The left side of the minibus needs a trim strip between the body panels and the window glass, which stands further in. Sizes are from the bus's centreline (x), its middle (y, front negative) and the road (z).

The panels below end at z 995, with their outer face at x 1,028. The glass starts at z 1,179, with its outer face at x 1,002. The frame behind is flat at x 1,020 up to z 1,135, from y -845 to y 1,737. At the rear, the wing's edge is upright at y 1,743. At the front, the wing's edge slants from y -1,072 at z 997 to y -886 at z 1,175.

The strip carries only itself, but it must stand wash brushes, rain and -20 to +40 °C. Its face continues that of the panels below. Ten a year.

The strip has to step from x 1,028 in toward the glass, along nearly 3 m. One fold does that, so I laser-cut 4 mm ABS, heat it along a line and fold it by 45 degrees. A forming mould of that length would gain nothing. The inside radius is 16 mm, four times the thickness.

The flat part lies on 4 mm of polyurethane, which puts its face at x 1,028. The lip ends at about x 1,008 and z 1,174, 5 mm below the glass.

The frame's flat face ends at y -845, and the adhesive on it at y -830. That would leave a free corner, 232 mm long at the bottom edge, and 10 N on its tip would bend the last 149 mm alone by about 10 mm, so wash brushes would work its sealant loose. So I ask the designer of the frame and its adhesive to carry the flat face forward to y -1,045, where it passes 4 mm behind the wing, and the adhesive to 20 mm behind the slanted edge, with a run along that edge. The same 10 N then bends the last 20 mm by 10 x (20 / 149)² = 0.2 mm. The strip isn't to be fitted without them.

The bottom edge is 2,801 mm long. Left free, it would grow about 2.5 mm at each end over the 20 K up to 40 °C, and shrink about 5 mm over the 40 K down to -20 °C; the rear joint is 4 mm. The adhesive holds most of that back. The ABS has a stiffness of 2,200 MPa x 720 mm² = 1.6 MN, and the adhesive, 40 mm wide in all and 4 mm thick with a shear modulus of about 1 MPa, gives 10 N/mm for each mm of length. Against the steel, the rear end then moves 0.00008 x 40 x √(1,600,000 / 10) = 1.3 mm. The joint opens to 5.3 mm, a third more than its width. Many polyurethane sealants are rated for only 25% movement, so this joint needs one rated for 35% or more.

The front end follows the wing's slant right up to the top edge, from y -1,062 to y -879, which leaves a joint all the way, 8 mm wide along the strip and about 6 mm square across the slant. Cut square across the fold, from z 1,142 up, it would leave a triangular gap, up to 42 mm long. That is too wide for sealant, which has nothing close behind it there and would sag or be torn out by the brushes. A laser-cut edge would turn with the lip, so I leave the blank long in front and saw it after folding, in one straight cut square to the flat part. The sealant isn't in the model.

CAD program (CadQuery, mm):

```python
"""Belt strip."""

from math import cos, radians, sin, sqrt, tan
import cadquery as cq

HALF_W = 1020
BEAD = 4
SKIN = 4
SEAM = 4
BELT_HIGH = 1175
SHOULDER = 20
STRIP_Z = 997
STRIP_END = 1741
SLANT_SEAM = ((-872, 1185), (350, 2356))
BEND_R = 16  # inside radius


def seam_y(line, z):
    (y0, z0), (y1, z1) = line
    return y0 + (y1 - y0) * (z - z0) / (z1 - z0)


x, z, rise = HALF_W + BEAD + SKIN / 2, BELT_HIGH - SHOULDER - 1, SHOULDER - 1
mid_r = BEND_R + SKIN / 2
bend_x, bend_z = x - mid_r, z - mid_r * tan(radians(45 / 2))


def on_bend(r, angle):
    """Point (x, z) at radius r about the centre of the 45 degree bend."""
    return bend_x + r * cos(radians(angle)), bend_z + r * sin(radians(angle))


low = STRIP_Z + SEAM / 2
lip = SKIN / 2 / sqrt(2)
strip = (
    cq.Workplane("XZ", origin=(0, STRIP_END - SEAM / 2, 0))
    .moveTo(x + SKIN / 2, low)
    .lineTo(*on_bend(BEND_R + SKIN, 0))
    .threePointArc(on_bend(BEND_R + SKIN, 22.5), on_bend(BEND_R + SKIN, 45))
    .lineTo(x - rise + lip, z + rise + lip)
    .lineTo(x - rise - lip, z + rise - lip)
    .lineTo(*on_bend(BEND_R, 45))
    .threePointArc(on_bend(BEND_R, 22.5), on_bend(BEND_R, 0))
    .lineTo(x - SKIN / 2, low)
    .close()
    .extrude(3000)
)

# The front end is sawn along the wing's slant after folding
edge = [(seam_y(SLANT_SEAM, level) + SEAM, level) for level in (STRIP_Z, BELT_HIGH + 9)]
waste = (
    cq.Workplane("YZ", origin=(HALF_W - 50, 0, 0))
    .polyline(edge + [(-1500, BELT_HIGH + 9), (-1500, STRIP_Z)])
    .close()
    .extrude(100)
)

result = strip.cut(waste)
```
